Housing for a quarter-turn vent valve on a vacuum chamber. Datum: ball centre, x along the pipe toward the chamber, z up the stem.

- Ball 23 mm; outer seat ring 21 mm diameter, its back at x = −11 ± 0.015.
- End piece from +x: M25 × 1 thread from x = 6 to 12, 29 mm collar landing at x = 14, tightened to 45 N·m.
- Stem 9 mm, entering from above. Washer, stem collar and 13 mm packing fill z = 13.5 to 18. Above them is an M14 × 1 gland whose thread ends at z = 24.5.
- Outer end: air filter, G1/2 stud 14 mm long.
- The handle's lug sweeps at radius 10 to 13 mm, from z = 16.5 up. It must stop against faces at x = −2.5, on both sides of the stem, under 3 N·m. Above z = 25 that radius belongs to the handle.

Clear way 12 mm. Room air, 1 bar difference. 200 a year.

A pipe with a neck, two stops and a hexagon is awkward to cut from bar, so it is investment cast in brass CC754S with stock on its three faces, then machined. The joint face, M25 thread, ball cavity and seat recess are turned in one chucking, because the depth between joint face and recess sets the squeeze on the seats.

The cavity is 24 mm, to clear the ball, inside a 28 mm barrel. Round the joint thread the barrel swells to 30 mm. The neck is 18 mm, which leaves 2 mm outside the M14 thread and passes inside the handle's lug.

The outer end is a hexagon 25 mm across flats. Its G1/2 port is 14.5 mm deep and ends in an undercut, so the 14 mm stud does not bottom. The air way is 14 mm.

One rib, 5 mm wide, crosses the neck up to z = 21 and forms both stops. At 3 N·m the lug presses with 3000 / 11.5 = 260 N on 4.5 × 3 mm, about 19 MPa.

The part in build123d (millimetres):

```python
"""Valve body."""

from build123d import *

PIPE_D = 20.955
BLEND = 1
BORE = 14
VALVE_OUT, VALVE_IN, VALVE_D, VALVE_AF, VALVE_HEX = -27, 14, 28, 25, 13
WAIST_D, SWELL_D, SWELL_X, NECK_D, NECK_TOP = 24.7, 30, 6, 18, 24.5
PAD_X, PAD_W, PAD_H, PAD_RISE = -1.5, 11, 10, 0.5
STOP_W = 5
STOP_TOP = 21
VENT_FLOOR, VENT_RELIEF_D, VENT_RELIEF_W = -12.5, 21.2, 4  # threaded into an undercut, for a G1/2 stud 14 long
SEAT_D = 21
SEAT_BACK = 11
CAVITY_D, CAVITY_X, JOINT_D, JOINT_X = 24, -8, 25, 6  # M25x1 between body and tail
STEM_D = 9
COLLAR_H = 1.5
BOX_D, BOX_Z, THRUST_T, PACKING_H = 13, 13.5, 0.5, 2.5  # stuffing box: thrust washer, the stem's collar, packing
COLLAR_Z = BOX_Z + THRUST_T
PACKING_Z = COLLAR_Z + COLLAR_H
GLAND_Z = PACKING_Z + PACKING_H
GLAND_D = 14
HUB_D = 26
ON_BASE = (Align.CENTER, Align.CENTER, Align.MIN)


def half_section(points, plane=Plane.XZ):
    """The sketch of a turned piece, from (radius, length) corners."""
    with BuildSketch(plane) as sketch:
        with BuildLine():
            Polyline(*points, close=True)
        make_face()
    return sketch.sketch


def valve_outside(stock=0):
    """The valve body without its passages, with stock on its three faces."""
    with BuildPart() as body:
        waist = VALVE_OUT + VALVE_HEX
        revolve(half_section([(0, waist), (WAIST_D / 2, waist), (VALVE_D / 2, waist + 3), (VALVE_D / 2, VALVE_IN), (0, VALVE_IN)], Plane.YX), Axis.X)
        Cylinder(NECK_D / 2, NECK_TOP + stock, align=ON_BASE)
        fillet(body.edges(Select.NEW), 1.5 * BLEND)
        revolve(half_section([(0, SWELL_X - 2), (SWELL_D / 2 - 2, SWELL_X - 2), (SWELL_D / 2, SWELL_X), (SWELL_D / 2, VALVE_IN + stock), (0, VALVE_IN + stock)], Plane.YX), Axis.X)
        with BuildSketch(Plane.YZ.offset(VALVE_OUT - stock)):
            RegularPolygon(VALVE_AF / 2, 6, major_radius=False)
            Circle(VALVE_D / 2, mode=Mode.INTERSECT)
        extrude(amount=VALVE_HEX + stock)
        Box(STOP_W, HUB_D, STOP_TOP, align=ON_BASE)  # the two stops of the handle
        with BuildSketch(Plane.XZ), Locations((PAD_X, 0)):  # a marking pad on each side
            RectangleRounded(PAD_W, PAD_H, BLEND)
        extrude(amount=VALVE_D / 2 + PAD_RISE, both=True)
    return body.part


passage = [(PIPE_D, VALVE_OUT, VENT_FLOOR), (VENT_RELIEF_D, VENT_FLOOR - VENT_RELIEF_W, VENT_FLOOR), (BORE, VENT_FLOOR, 0),
           (SEAT_D, -SEAT_BACK, 0), (CAVITY_D, CAVITY_X, VALVE_IN), (JOINT_D, JOINT_X - 1, VALVE_IN)]
neck = [(STEM_D, 0), (BOX_D, BOX_Z), (GLAND_D, GLAND_Z)]
with BuildPart() as body:
    add(valve_outside())
    for d, start, end in passage:
        with Locations(Plane.YZ.offset(start)):
            Cylinder(d / 2, end - start, align=ON_BASE, mode=Mode.SUBTRACT)
    with Locations((0, 0, NECK_TOP)):
        for d, floor in neck:
            Hole(d / 2, NECK_TOP - floor)

result = body.part
```
